A grating leaf turns on a 12 mm rod that is fixed to it and runs in two fixed hinge plates. Something on the rod must keep the leaf centred, or its ears would slide against the plates and seize.

From the rod's axis at mid-leaf, the plates' inner faces are 112.5 mm to each side. Their holes are 15 mm in diameter. The leaf may slide 1 mm each way, no more. Around the rod, the frame's ledge is 15 mm below, its rear wall 19 mm behind and a cover strip 8 mm above. The leaf opens through 117 degrees, front edge up, and the rod can shift 1.5 mm in its holes.

Allow for a side push of 150 N. The hinge is wet and silty. Two per leaf, 4,000 a year.

A short peg standing on the rod just inside each plate is enough. It is S355 round bar, 6 mm in diameter, sawn 5 mm long and welded to the rod on the side away from the plate, where the bead cannot touch.

Its end reaches 11 mm from the axis. The hole's edge is at 7.5 mm, so the peg still overlaps the plate by 2 mm when the rod has shifted 1.5 mm. A round peg meets the plate on a line, which leaves little area for zinc to bridge when the hinge is galvanized assembled.

With the leaf shut the peg points to the rear wall; as the leaf opens it swings down under the rod. There its corner passes the ledge with 3.6 mm, or about 2 mm after the play. Even with the push at its tip, the peg's own section sees only 150 x 5/21 = 36 MPa. The bead is the weaker part, as it holds one side only. Made 6 mm long with a 3 mm throat, it has a section modulus of 6 x 3²/6 = 9 mm³ and sees 150 x 5/9 = 83 MPa, against the 240 MPa or so that a fillet weld on S355 may carry.

CAD program (FreeCAD, mm):

```python
"""Centring peg. Stands on the rod, and is welded on the side away from its hinge plate. It swings from behind the rod to under it.

Drawn about its own middle, with its length along X. In place, that middle is 8.5 mm from the rod's axis and 108.5 mm from mid-leaf.
"""

import FreeCAD as App
import Part
from FreeCAD import Vector

PEG_D, PEG_L = 6, 5  # on the rod inside each hinge plate: they keep the leaf centred and both ear gaps open

peg = Part.makeCylinder(PEG_D / 2, PEG_L, Vector(-PEG_L / 2, 0, 0), Vector(1, 0, 0))

result = peg
Part.show(result)
```
